Design the piece between a cart's drive shaft and its cast wheel. Distances run outward from the outer face of the shaft's bearing.

The shaft is 17 mm, with a 5 x 5 x 25 key centred at 20 mm. Its seat ends at 37 mm, followed by an M12 thread with a washer 24 mm across. The piece must press on the bearing's inner ring, on a face 24 mm across at most. A 30 mm shaft seal runs on it from 3 to 10 mm, where the gear case ends.

The wheel seats at 40 mm, is centred by a 32 mm bore and is held by four M6 screws on a 45 mm circle, which enter from outside. The wheel carries 750 N, three times that at sills, and 40 N m. There is grease inside and grit outside. 400 a year.

One turned piece of C45 does four jobs along its 44 mm: clamp the bearing, run in the seal, drive the wheel and centre it.

- The nose is 30 mm across for the seal. Grit would wear a groove into soft steel, so it is induction hardened, then ground in one holding with the bore so that it runs true under the lip. It tapers to a 24 mm face at the inner ring.
- The bore has a keyway. 40 N m puts 4.7 kN on the key, or about 118 MPa over 20 x 2 mm.
- A 60 mm flange, 12 mm thick, takes the four M6 threads.
- A 4 mm pilot, 0.06 mm under the wheel's bore, centres it.
- A 26 mm recess takes the washer and the foot of the nut. Its floor lies at 38 mm, 1 mm beyond the shaft's seat, so the nut always clamps the hub and not the shoulder.

The model, in FreeCAD:

```python
"""Wheel hub. Keyed on the output shaft; its nose, hardened and ground, runs in the seal and clamps the bearing, its pilot centres the rim.

z runs outward along the shaft; the bearing's outer face, from which the brief measures, lies at z = 60 (CASE_TOP)."""

import math
import FreeCAD as App
import Part
from FreeCAD import Vector

LEAD = 0.5  # lead-in chamfers
TRACK = 480
RIM_SEAT = 8
CAP_D = 60
WHEEL_PCD = 45
PILOT_D = 32
NUT_ROOM = 26
MOUNT_Y = 148
CASE_TOP = 60
WHEEL_BEARING = (17, 40, 12)
SEAL = (30, 40, 7)
HUB_FACE_D = 24
HUB_KEY = (5, 25, 80)
KEY_WAY = {5: 2.3, 6: 2.8}
WHEEL_MID = TRACK / 2 - MOUNT_Y
HUB_SEAT = WHEEL_MID + RIM_SEAT
HUB_BODY_D, HUB_NOSE_L, HUB_FLANGE_T, HUB_PILOT_L, HUB_FLOOR = 32, 12, 12, 4, 98


def ring_of(diameter, count, start=0):
    """Points evenly spaced on a circle."""
    angles = [math.radians(start + 360 * k / count) for k in range(count)]
    return [Vector(diameter / 2 * math.cos(a), diameter / 2 * math.sin(a), 0) for a in angles]


def keyway(bore, width, height):
    """DIN 6885 keyway of a hub, on the x axis."""
    top = bore / 2 + KEY_WAY[width]
    return Part.makeBox(top, width, height, Vector(0, -width / 2, 0))


HUB_PLAY = 0.03
HUB_TOP = HUB_SEAT + HUB_PILOT_L
HUB_NOSE = [(HUB_FACE_D / 2, CASE_TOP), (SEAL[0] / 2 - 1, CASE_TOP + 1), (SEAL[0] / 2, CASE_TOP + 3)]  # the lead-in ends before the seal begins

bore, nose, body, flange, pilot, room = (d / 2 for d in (WHEEL_BEARING[0], SEAL[0], HUB_BODY_D, CAP_D, PILOT_D - 2 * HUB_PLAY, NUT_ROOM))
back = HUB_SEAT - HUB_FLANGE_T
root = 3  # radius between body and flange

# the (radius, z) half section, from the flange round to the body
section = [(body + root, back), (flange, back), (flange, HUB_SEAT), (pilot, HUB_SEAT), (pilot, HUB_TOP - LEAD), (pilot - LEAD, HUB_TOP),
           (room, HUB_TOP), (room, HUB_FLOOR), (bore, HUB_FLOOR), (bore, CASE_TOP + LEAD), (bore + LEAD, CASE_TOP), *HUB_NOSE,
           (nose, CASE_TOP + HUB_NOSE_L), (body, CASE_TOP + HUB_NOSE_L), (body, back - root)]
points = [Vector(r, 0, z) for r, z in section]
mid = root * (1 - math.sqrt(0.5))
arc = Part.Arc(points[-1], Vector(body + mid, 0, back - mid), points[0]).toShape()
profile = Part.Face(Part.Wire(Part.makePolygon(points).Edges + [arc]))
hub = profile.revolve(Vector(0, 0, 0), Vector(0, 0, 1), 360)

hub = hub.cut(keyway(WHEEL_BEARING[0], HUB_KEY[0], HUB_TOP))
for p in ring_of(WHEEL_PCD, 4):
    hub = hub.cut(Part.makeCylinder(6 / 2, HUB_TOP, p))

result = hub
Part.show(result)
```
